Design the shaft of an 8 N m, 4,000 rpm servo motor, with 32 N m peak torque and 690 N of radial load at its tip. Measured from the flange face, the tip is at +55 mm, with a plain 19 h6 end 39 mm long; a seal of 24 mm bore runs between +5.8 and -0.2. A 25 x 15 mm bearing with a circlip in front ends at -20.5, and a 17 x 12 mm bearing starts at -101.6. Between them sits a 56 mm rotor core, bored 28.1 mm, bonded and driven by an 8 x 7 x 56 key, with a 4 mm plate at each end, bored 28 mm and shrunk on, the first plate starting at -26.55. At -119.6 the tail drives an encoder coupling 15 mm across through a slot 5 mm wide and 5 mm deep; 20,000 a year.

Bearings, core and plates go on from one end or the other, so the diameters fall both ways from a 31 mm collar: 25, 24 and 19 mm to the front, 28, 22, 17 and 16 mm to the rear. The collar's two faces locate the front bearing and the rotor.

The root of the output end has the highest nominal stress. There 690 N x 39 mm gives 40 MPa in bending and 32 N m gives 24 MPa in torsion, easy for C45 with a 1 mm root radius. The key presses on its slot with only about 14 MPa at peak.

The bar is turned between a chuck and the tailstock, the seal's track is hardened, and all seats are ground, with reliefs at the shoulders. The tail has a recess 12 mm across and 5.5 mm deep. It sinks the centre hole below the coupling's slot, so that milling the slot leaves the centre whole for grinding.

The part in build123d (millimetres):

```python
"""Shaft."""

import math
from build123d import *

FRONT_LENGTH = 29.5
STACK_LENGTH = 58.1
LEAD_IN = 0.5
SEAL_TRACK_D = 24
FRONT_BEARING = (25, 52, 15, 33.6)                        # 6205: bore, outside, width, inner ring
FRONT_BEARING_Z = -20.5
FRONT_LIP_Z = FRONT_BEARING_Z + FRONT_BEARING[2]
TIP_Z, OUTPUT_D, STEP_Z, STEP_ROOT_R = 55, 18.99, 16, 1                # output end 19 h6
STEP_CHAMFER = (0.8, 1.4)
TRACK_END_Z = -1
CENTRE_D, CENTRE_MOUTH, CENTRE_DEPTH = 2, 4.6, 5                       # DIN 332 A centre holes
JOURNAL_FIT = 0.006                                                    # middle of k5, for bearings with C3 clearance
CLIP_GROOVE_D = 23.9
CLIP_GROOVE_W = 1.3
RELIEF_W, SEAT_RELIEF_W, RELIEF_DEPTH = 2, 1.1, 0.25
COLLAR_D, SEAT_D, NECK_D, TAIL_D = 31, 28, 22, 16
SEAT_FIT = 0.04
KEY_W = 8
KEY_H = 7
KEY_LENGTH = 56
KEY_DEPTH = 4
KEYWAY_W = KEY_W - 0.02
CORE_LENGTH = 56
END_PLATE_T = 4
STACK_MID_Z = -FRONT_LENGTH - STACK_LENGTH / 2
STACK_END_Z = -FRONT_LENGTH - STACK_LENGTH
COLLAR_Z = STACK_MID_Z + CORE_LENGTH / 2 + END_PLATE_T
SEAT_END_Z = COLLAR_Z - CORE_LENGTH - 2 * END_PLATE_T - 1.5
REAR_BEARING = (17, 40, 12, 24.4)                                      # 6203
REAR_BEARING_AT, TAIL_AT = 14, 32                                      # behind the stack
DRIVE_SLOT_W, DRIVE_SLOT_DEPTH = 5, 5
TAIL_RECESS_D, TAIL_RECESS = 12, DRIVE_SLOT_DEPTH + 0.5                # sinks the tail's centre hole below the slot


def polar(radius, angle):
    return radius * math.cos(math.radians(angle)), radius * math.sin(math.radians(angle))


def outline_of(points, plane=Plane.XY):
    """A face through corners (u, v) or (u, v, radius)."""
    with BuildSketch(plane) as face:
        with BuildLine():
            Polyline([p[:2] for p in points], close=True)
        make_face()
        for p in points:
            if len(p) > 2:
                fillet(face.vertices().sort_by_distance((p[0], p[1], 0))[0], p[2])
    return face.sketch


def section(points):
    """Half a section, (r, z) or (r, z, radius), to revolve about Z."""
    return outline_of(points, Plane.XZ)


def circles(diameter, z, radius=0, count=1, angle=0):
    with BuildSketch(Plane.XY.offset(z)) as pattern:
        with Locations([polar(radius, angle + 360 * k / count) for k in range(count)]):
            Circle(diameter / 2)
    return pattern.sketch


def shaft_front_profile(stock=0):
    """From the tip to the collar; stock is left on what is ground."""
    out_r, track_r, journal_r = OUTPUT_D / 2 + stock, SEAL_TRACK_D / 2 + stock, (FRONT_BEARING[0] + JOURNAL_FIT) / 2 + stock
    return [(OUTPUT_D / 2 - LEAD_IN, TIP_Z), (out_r, TIP_Z - LEAD_IN - stock), (out_r, STEP_Z, STEP_ROOT_R),
            (SEAL_TRACK_D / 2 - STEP_CHAMFER[0], STEP_Z), (track_r, STEP_Z - STEP_CHAMFER[1] * (1 + stock / STEP_CHAMFER[0])),
            (track_r, TRACK_END_Z - 2 * stock), (journal_r, TRACK_END_Z - 1 - 2 * stock), (journal_r, FRONT_BEARING_Z),
            (COLLAR_D / 2 - 0.3, FRONT_BEARING_Z), (COLLAR_D / 2, FRONT_BEARING_Z - 0.3)]


def shaft_rear_profile(stock=0):
    """From the tail to the collar."""
    tail_z, shoulder_z = STACK_END_Z - TAIL_AT, STACK_END_Z - REAR_BEARING_AT
    journal_r, seat_r, journal_z = (REAR_BEARING[0] + JOURNAL_FIT) / 2 + stock, (SEAT_D + SEAT_FIT) / 2 + stock, shoulder_z - REAR_BEARING[2]
    return [(TAIL_D / 2 - 0.3, tail_z), (TAIL_D / 2, tail_z + 0.3), (TAIL_D / 2, journal_z - 1), (journal_r, journal_z + 2 * stock), (journal_r, shoulder_z),
            (NECK_D / 2 - 0.3, shoulder_z), (NECK_D / 2, shoulder_z + 0.3), (NECK_D / 2, SEAT_END_Z, 1), (SEAT_D / 2 - LEAD_IN, SEAT_END_Z),
            (seat_r, SEAT_END_Z + 1 + 2 * stock), (seat_r, COLLAR_Z), (COLLAR_D / 2 - 0.3, COLLAR_Z), (COLLAR_D / 2, COLLAR_Z + 0.3)]


def shaft_grooves():
    """Diameter, from z, to z: the circlip's groove, and a grinding relief at each shoulder."""
    shoulder_z = STACK_END_Z - REAR_BEARING_AT
    return [(CLIP_GROOVE_D, FRONT_LIP_Z, FRONT_LIP_Z + CLIP_GROOVE_W),
            (FRONT_BEARING[0] - 2 * RELIEF_DEPTH, FRONT_BEARING_Z, FRONT_BEARING_Z + RELIEF_W),
            (SEAT_D - 2 * RELIEF_DEPTH, COLLAR_Z - SEAT_RELIEF_W, COLLAR_Z),
            (REAR_BEARING[0] - 2 * RELIEF_DEPTH, shoulder_z - RELIEF_W, shoulder_z)]


tail_z = STACK_END_Z - TAIL_AT
with BuildPart() as shaft:
    revolve(section([(0, TIP_Z), *shaft_front_profile(), *shaft_rear_profile()[::-1], (0, tail_z)]), Axis.Z)
    for d, z0, z1 in shaft_grooves():
        revolve(section([(d / 2, z0), (COLLAR_D, z0), (COLLAR_D, z1), (d / 2, z1)]), Axis.Z, mode=Mode.SUBTRACT)
    cone = (CENTRE_MOUTH - CENTRE_D) / 2 / math.tan(math.radians(30))
    extrude(circles(TAIL_RECESS_D, tail_z), TAIL_RECESS, mode=Mode.SUBTRACT)
    for z, way in ((TIP_Z, -1), (tail_z + TAIL_RECESS, 1)):
        revolve(section([(0, z), (CENTRE_MOUTH / 2, z), (CENTRE_D / 2, z + way * cone), (CENTRE_D / 2, z + way * CENTRE_DEPTH),
                         (0, z + way * (CENTRE_DEPTH + 0.3 * CENTRE_D))]), Axis.Z, mode=Mode.SUBTRACT)
    # Keyway for the core and drive slot for the encoder
    with BuildSketch(Plane.XZ.offset(KEY_DEPTH - SEAT_D / 2)):
        with Locations((0, STACK_MID_Z)):
            SlotOverall(KEY_LENGTH, KEYWAY_W, rotation=90)
    extrude(amount=-KEY_H, mode=Mode.SUBTRACT)
    with Locations((0, 0, tail_z)):
        Box(2 * TAIL_D, DRIVE_SLOT_W, 2 * DRIVE_SLOT_DEPTH, mode=Mode.SUBTRACT)

result = shaft.part
```
